Design the upper strut of a truss arm on a hoisting beam. It runs between two upright mild-steel plates, 8 mm thick, whose facing sides are parallel and 714 mm apart.

From the inner plate to the outer one, the strut's centre line rises 600 mm and shifts 71 mm sideways, towards the beam's middle plane. At the outer plate a twin strut arrives from the other side, with its centre 47 mm away, and a tool must still get between them. The outer plate is 104 mm wide.

Count on 0.7 kN up or down at the outer end, when the beam lands on its buffers. A level top tie, fixed to the outer plate above the strut, takes the level part of the force there. The arm works in a tube that is pumped out to 10 Pa, so no air may stay trapped. Two a year.

The centre line is √(714² + 71² + 600²) = 935 mm long. I use 35 x 35 x 3 mm square tube in mild steel, which welds readily to the plates.

Strength is no issue: 0.7 kN upright becomes 0.7 x 935 / 600 = 1.1 kN along the tube, or 3 MPa on 369 mm². The room at the outer plate limits the size. There 35 mm leaves 12 mm between the twins for the weld. A MAG gun's nozzle is too wide for that, so the facing sides are welded with a 2.5 mm stick electrode.

Both end faces are parallel, so both ends get the same compound saw cut: 39.9° across the side walls and 7.4° across the other two. The tube then meets each plate flat all round, with no gap to fill.

Welding closes both ends, so a 4 mm hole in one side wall, 105 mm from the inner end, lets the tube breathe during pump-down.

CAD program (FreeCAD, mm):

```python
"""Front strut. It lies along X, from the middle of its inner end; Y points to its underside, and Z to the side of its twin."""

import math
import FreeCAD as App
import Part
from FreeCAD import Vector

VENT_D = 4  # every closed tube breathes into the vacuum
STEEL_T = 8  # the plates at both ends
SIDE_Y, SPLAY = 172, 5.7
END_X, END_T = 753, 12
NODE_X = END_X + END_T
STRUT, TUBE_WALL = 35, 3
STRUT_ROOT_Z, HIGH_NODE_Z = 3765, 4365
POST_X = 1495
FOOT_X = POST_X - STEEL_T


def polar(radius, angle):
    return radius * math.cos(math.radians(angle)), radius * math.sin(math.radians(angle))


def side_y(x):
    return SIDE_Y - x * math.tan(math.radians(SPLAY))


def rounded_bar(w, h, radius, start, end):
    """A solid bar along X with rounded long edges."""
    bar = Part.makeBox(end - start, w, h, Vector(start, -w / 2, -h / 2))
    return bar.makeFillet(radius, [e for e in bar.Edges if e.BoundBox.XLength > (end - start) / 2])


def box_tube(w, h, wall, start, end):
    """A box tube along X."""
    outer = rounded_bar(w, h, 1.5 * wall, start, end)
    return outer.cut(rounded_bar(w - 2 * wall, h - 2 * wall, 0.5 * wall, start, end))


hand = -1
size = STRUT

# The strut's place in the frame gives its length and the angles of its ends
a, b = (Vector(x, hand * side_y(x), z) for x, z in ((NODE_X + STEEL_T, STRUT_ROOT_Z), (FOOT_X, HIGH_NODE_Z)))
length = (b - a).Length
x_dir = (b - a).normalize()
z_dir = Vector(*polar(1, hand * (-90 - SPLAY)), 0)
y_dir = z_dir.cross(x_dir)
mitre, bevel = (-math.atan(way.x / x_dir.x) for way in (y_dir, z_dir))

# Both ends are parallel, so one slanted block trims them
corners = [Vector(y * math.tan(mitre) + z * math.tan(bevel), y, z)
           for y, z in ((-size, -size), (size, -size), (size, size), (-size, size))]
block = Part.Face(Part.makePolygon(corners + corners[:1])).extrude(Vector(length, 0, 0))
strut = box_tube(size, size, TUBE_WALL, -2 * size, length + 2 * size).common(block)

vent = Part.makeCylinder(VENT_D / 2, TUBE_WALL, Vector(3 * size, 0, size / 2 - TUBE_WALL))
result = strut.cut(vent)
Part.show(result)
```
